Litter enters a sweeper's brush chamber under its front wall. The opening must let cans in, yet hold back dust and thrown grit.

- The steel wall ends 100 mm above the road. Five M5 screws, 140 mm apart and centred, sit in it at a height of 113 mm.
- A steel strip, 22 mm high and centred on the screws, clamps the part along its whole length.
- The chamber is 624 mm wide inside.
- Cans and bottles up to 90 mm across (1.5 l), and leaves, must push through at walking pace without being shoved along.
- The part must not drag on a level road.
- It wears, and is replaced in the field.
- 100 a year, plus spares.

A whole rubber sheet would push a can ahead of the machine. Slit into fingers, it opens only where something passes. The rest has to stay shut: sixteen slits 3 mm wide would stand open over 48 mm, 8% of the length, and thrown grit finer than 3 mm could fly out through them. Each slit is therefore a plain cut without width, with a 3 mm hole at its upper end against tearing. Of the slits only these holes stay open, just under the steel wall: 1.1 cm² in all, where the wide slits would leave 45 cm².

Natural rubber stands up well to grit and springs back after bending; 2 mm is thin enough for a light can to move. Outline, holes and slits come from one stroke of a steel-rule die, which suits a wearing part.

The flap is 605 mm long, 9.5 mm clear of the chamber's walls at each end. It hangs 108 mm below its screws and so ends 5 mm above the road. Sixteen plain cuts, 35 mm apart and drawn 0.1 mm wide in the model, make seventeen fingers, so a 90 mm bottle that comes end-on lifts only three or four. The slits stop about 3.5 mm below the clamping strip, which leaves the upper edge whole: the flap goes on as one piece, by five 5.5 mm holes.

CAD program (FreeCAD, mm):

```python
"""Front flap. Y points up from the line of its screws, which is 113 above the road; the face on the steel wall is z = 0."""

import FreeCAD as App
import Part
from FreeCAD import Vector
from math import sqrt

CLEAR = {3: 3.4, 4: 4.5, 5: 5.5, 6: 6.6, 8: 9, 10: 11}  # ISO 273 clearance holes
INLET_Z = 100  # a can or a 1.5 l bottle rolls in under the chamber's front wall
SKIRT_L = 605
SKIRT_HEM = 5
SKIRT_PITCH = 140
STRIP_H = 22
FLAP_T, FLAP_FINGER, FLAP_Z = 2, 35, INLET_Z + 13
FLAP_H = FLAP_Z - SKIRT_HEM
FLAP_CUT, FLAP_HOLE = 0.1, 3  # a slit is a plain cut by a single blade, only drawn so wide; the hole ends it against tearing


def skirt_screws(z):
    return [(k * SKIRT_PITCH, z) for k in range(-2, 3)]


def strip(length, below, above, t, screws):
    """It reaches so far below and above the line of its screws."""
    part = Part.makeBox(length, below + above, t, Vector(-length / 2, -below, 0))
    part = part.makeFillet(3, [e for e in part.Edges if e.BoundBox.ZLength > t / 2])
    return part.cut([Part.makeCylinder(CLEAR[5] / 2, t, Vector(x, y, 0)) for x, y in screws])


def flap_slits(height):
    """Width, lower and upper end of each, in a flap that hangs so far below its screws."""
    return [(FLAP_CUT, *[((k + 0.5) * FLAP_FINGER, z) for z in (-height - 1, -STRIP_H / 2 - 5)]) for k in range(-8, 8)]


def slit(width, low, high, t):
    """A slit from low up to high, with the round hole at its upper end."""
    x, y = high
    r, w = FLAP_HOLE / 2, width / 2
    neck = y - sqrt(r**2 - w**2)
    a, b = Vector(x - w, low[1], 0), Vector(x + w, low[1], 0)
    c, d = Vector(x + w, neck, 0), Vector(x - w, neck, 0)
    wire = Part.Wire([
        Part.LineSegment(a, b).toShape(),
        Part.LineSegment(b, c).toShape(),
        Part.Arc(c, Vector(x, y + r, 0), d).toShape(),
        Part.LineSegment(d, a).toShape(),
    ])
    return Part.Face(wire).extrude(Vector(0, 0, t))


height = FLAP_H

flap = strip(SKIRT_L, height, 12, FLAP_T, skirt_screws(0))
flap = flap.cut([slit(width, low, high, FLAP_T) for width, low, high in flap_slits(height)])

result = flap
Part.show(result)
```
